- Joins the two side plates of a lift arm at their upper front end, and carries the plate that holds five hydraulic couplers.
- Datum: the axis of a 55 mm bar that crosses the arm and slides sideways through it.
- Side plates: 486 mm apart inside. Their top edge is 62 mm above the datum, and their front corner begins to round off 25 mm ahead of it.
- Coupler plate: 263 mm wide and 8 mm thick. It stands upright on this part, 10 to 18 mm ahead of the datum, with its foot 55 mm above it.
- Hoses arrive from behind and above.
- Load: a 480 kg tool on a 45-degree slope pulls the arm's front sideways with 3.3 kN. Hoses tug at the couplers.
- Outdoors, with mud and flying chaff.
- 250 a year.

A flat strip between the side plates would tie them, but it would bend easily under the couplers. One fold cures that. The part is 6 mm S235, 486 mm wide, with a level top 70 mm deep and a rear flange that drops 50 mm over 45 mm. Together they form an open angle, much stiffer up and down than the flat sheet.

The top lies 55 mm above the bar's axis, so its underside clears the 55 mm bar by 21.5 mm. It also lies 7 mm below the side plates' top edge, which leaves a ledge for the weld. It ends 25 mm ahead of the datum, where the plates' corners start to round off.

The sideways pull tries to rack the two plates. Welds along both the top and the sloping flange resist it in two directions. Laser cutting and one bend at 8 mm radius need no tool of their own.

The model, in FreeCAD:

```python
"""Arm bridge. x to the right from the middle between the side plates, y forward, z up.
The datum, the axis of the sliding bar, lies at y = 1075, z = 600."""

from math import atan2, cos, sin, tan
import FreeCAD as App
import Part
from FreeCAD import Vector

ARM_IN = 243
BRIDGE_Z = 655
BRIDGE_T = 6
BEND_R = 8  # inner radius

# Outer line of the section, at the left end
foot = Vector(-ARM_IN, 985, BRIDGE_Z - 50)
corner = Vector(-ARM_IN, 1030, BRIDGE_Z)
tip = Vector(-ARM_IN, 1100, BRIDGE_Z)

angle = atan2(corner.z - foot.z, corner.y - foot.y)
way = Vector(0, cos(angle), sin(angle))
out = Vector(0, -sin(angle), cos(angle))
up = Vector(0, 0, 1)

# The bend starts and ends at this distance from the corner
back = (BEND_R + BRIDGE_T) * tan(angle / 2)
a = corner - way * back
b = corner + Vector(0, back, 0)
centre = b - up * (BEND_R + BRIDGE_T)
middle = Vector(0, -sin(angle / 2), cos(angle / 2))

a_in = a - out * BRIDGE_T
b_in = b - up * BRIDGE_T
foot_in = foot - out * BRIDGE_T
tip_in = tip - up * BRIDGE_T

section = Part.Wire([
    Part.LineSegment(foot, a).toShape(),
    Part.Arc(a, centre + middle * (BEND_R + BRIDGE_T), b).toShape(),
    Part.LineSegment(b, tip).toShape(),
    Part.LineSegment(tip, tip_in).toShape(),
    Part.LineSegment(tip_in, b_in).toShape(),
    Part.Arc(b_in, centre + middle * BEND_R, a_in).toShape(),
    Part.LineSegment(a_in, foot_in).toShape(),
    Part.LineSegment(foot_in, foot).toShape(),
])
bridge = Part.Face(section).extrude(Vector(2 * ARM_IN, 0, 0))

result = bridge
Part.show(result)
```
